The clear lid of a bench centrifuge turns on one pin, which also passes through the coil of its lifting spring.

Requirements, measured along the pin from the middle of the hinge:
- Two fixed plastic lugs, centred at ±24.7 mm and 5 mm thick, with 3.1 mm bores.
- Two lid knuckles, centred at ±16.45 mm and 11 mm long, with 3.2 mm bores.
- The spring's coil between the knuckles has a 3.8 mm bore.
- The pin goes in from one side and must not creep out. A standard E-clip for a 2.5 mm groove, 0.4 mm thick, is available.
- Someone who forces the open lid loads each knuckle with 105 N across the pin.
- The surroundings are wiped with water and detergent.
- 20,000 pins a year.

Bending sets the material. With 105 N on each knuckle, 8.25 mm from its lug, the pin carries 866 N mm. On a 3 mm diameter that is about 330 MPa, more than soft stainless steel bears without a set. Martensitic 420, hardened after forming, has ample reserve and resists damp.

The pin is 3 mm in diameter, 0.1 mm smaller than the lugs' bores and 0.2 mm smaller than the knuckles'. At 20,000 a year it is quicker to head it from wire than to turn it, and the 4.5 x 1 mm head is small enough to form in one blow.

The lugs span 54.4 mm. The groove starts 54.7 mm from the head, which leaves 0.4 mm of end play: 0.3 mm up to the groove and 0.1 mm that the clip can shift in it. It is 2.5 mm in diameter and 0.5 mm wide for the E-clip, and lies outside the lugs, away from the bending. The tip is tapered to find the bores.

The model, in build123d:

```python
"""Hinge pin. The underside of its head lies on z = 0 and the shank runs down; the middle of the hinge is at z = -27.2."""

from build123d import *

LUG_X = 24.7
LUG_T = 5
PIN_D, PIN_HEAD_D, PIN_HEAD_H, PIN_L = 3, 4.5, 1, 57
PIN_GRIP, PIN_GROOVE_D, PIN_GROOVE_W = 2 * LUG_X + LUG_T + 0.3, 2.5, 0.5  # takes an E-clip GB 896 2.5


def turned(*profile):
    """A solid of revolution about z from (radius, z) corners; a third number rounds its corner."""
    with BuildPart() as body:
        with BuildSketch(Plane.XZ) as section:
            Polygon(*[corner[:2] for corner in profile], align=None)
            for r, z, radius in (corner for corner in profile if len(corner) == 3):
                fillet(section.vertices().sort_by_distance((r, z, 0))[0], radius)
        revolve(axis=Axis.Z)
    return body.part


with BuildPart() as pin:
    add(turned((0, PIN_HEAD_H), (PIN_HEAD_D / 2, PIN_HEAD_H, 0.4), (PIN_HEAD_D / 2, 0), (PIN_D / 2, 0), (PIN_D / 2, 0.6 - PIN_L), (PIN_D / 2 - 0.3, -PIN_L), (0, -PIN_L)))
    with BuildSketch(Plane.XY.offset(-PIN_GRIP)):
        Circle(PIN_D)
        Circle(PIN_GROOVE_D / 2, mode=Mode.SUBTRACT)
    extrude(amount=-PIN_GROOVE_W, mode=Mode.SUBTRACT)

result = pin.part
```
